At two places in a machine's guard frame, walls meet at a right angle. We need the upright for those corners: two per machine, 60 a year.

It stands on the deck (height 0), and the finished corner is 635 mm high, including a 2 mm steel cap plate. Two adjacent faces carry clear panes. Each pane has three M5 screws on the upright's centre line, at 15, 317.5 and 620 mm. The other two faces each meet two steel rails, 30 mm square, centred at 15 and 620 mm, with their sides flush with the upright's.

Once the frame is together, nobody can reach inside the upright. Panes come off for service, so their threads must last. Allow for a fitter leaning on it at mid-height with 200 N. Indoor use.

Flush rails of 30 mm ask for a 30 mm square section, and steel rails ask for weldable steel. I use S235 tube with a 2 mm wall, sawn to 633 mm so that the cap plate brings it to 635 mm.

Between the rails' centre lines the span is 605 mm. A 200 N push in the middle gives 200 x 605 / 4 = 30 N m, right where a pane's hole weakens the section. The stress there is about 20 MPa, so the wall could be thinner for strength, but 2 mm is easier to weld.

A 2 mm wall holds only two and a half turns of M5, too few for panes that come off often. So the six holes are 7 mm, for steel rivet nuts set from outside, three on each of two adjacent faces. They are drilled before welding. The post is then powder-coated with the whole frame.

CAD program (FreeCAD, mm):

```python
"""Corner post."""

import FreeCAD as App
import Part
from FreeCAD import Vector

RIGHT = Vector(1, 0, 0)
BACK = Vector(0, 1, 0)
RIVET_NUTS = {
    4: dict(hole=6, head=9, neck=4.7, long=7.7, thread=4.5, grams=1.4),
    5: dict(hole=7, head=10, neck=5.6, long=8.8, thread=5.5, grams=2),
}  # long: as set
FRAME_TOP = 848
DECK_T = 12
DECK = FRAME_TOP + DECK_T
SHEET = 2
BAR = 30
BAR_WALL = 2
BAR_R = 4
GUARD_TOP = 1495
GUARD_H = GUARD_TOP - DECK
PANE_Z = (BAR / 2, GUARD_H / 2, GUARD_H - BAR / 2)


def block(xs, ys, zs, r=0):
    """A box between limits; a single number is a centred size. r rounds its upright edges."""
    (x0, x1), (y0, y1), (z0, z1) = [v if isinstance(v, tuple) else (-v / 2, v / 2) for v in (xs, ys, zs)]
    box = Part.makeBox(x1 - x0, y1 - y0, z1 - z0, Vector(x0, y0, z0))
    if r:
        upright = [e for e in box.Edges if e.BoundBox.ZLength > (z1 - z0) / 2]
        box = box.makeFillet(r, upright)
    return box


def rivet_holes(points, face, m, t):
    return [Part.makeCylinder(RIVET_NUTS[m]["hole"] / 2, t, at, face * -1) for at in points]


def guard_post(*patterns):
    """Stands on z = 0. Each pattern: the face, the thread, the heights and a shift along x."""
    post = block(BAR, BAR, (0, GUARD_H - SHEET), r=BAR_R)
    post = post.cut(block(BAR - 2 * BAR_WALL, BAR - 2 * BAR_WALL, (0, GUARD_H), r=BAR_R - BAR_WALL))
    for face, m, heights, shift in patterns:
        points = [Vector(face.x * BAR / 2 + shift, face.y * BAR / 2, z) for z in heights]
        post = post.cut(rivet_holes(points, face, m, BAR_WALL))
    return post


result = guard_post((RIGHT, 5, PANE_Z, 0), (BACK, 5, PANE_Z, 0))
Part.show(result)
```
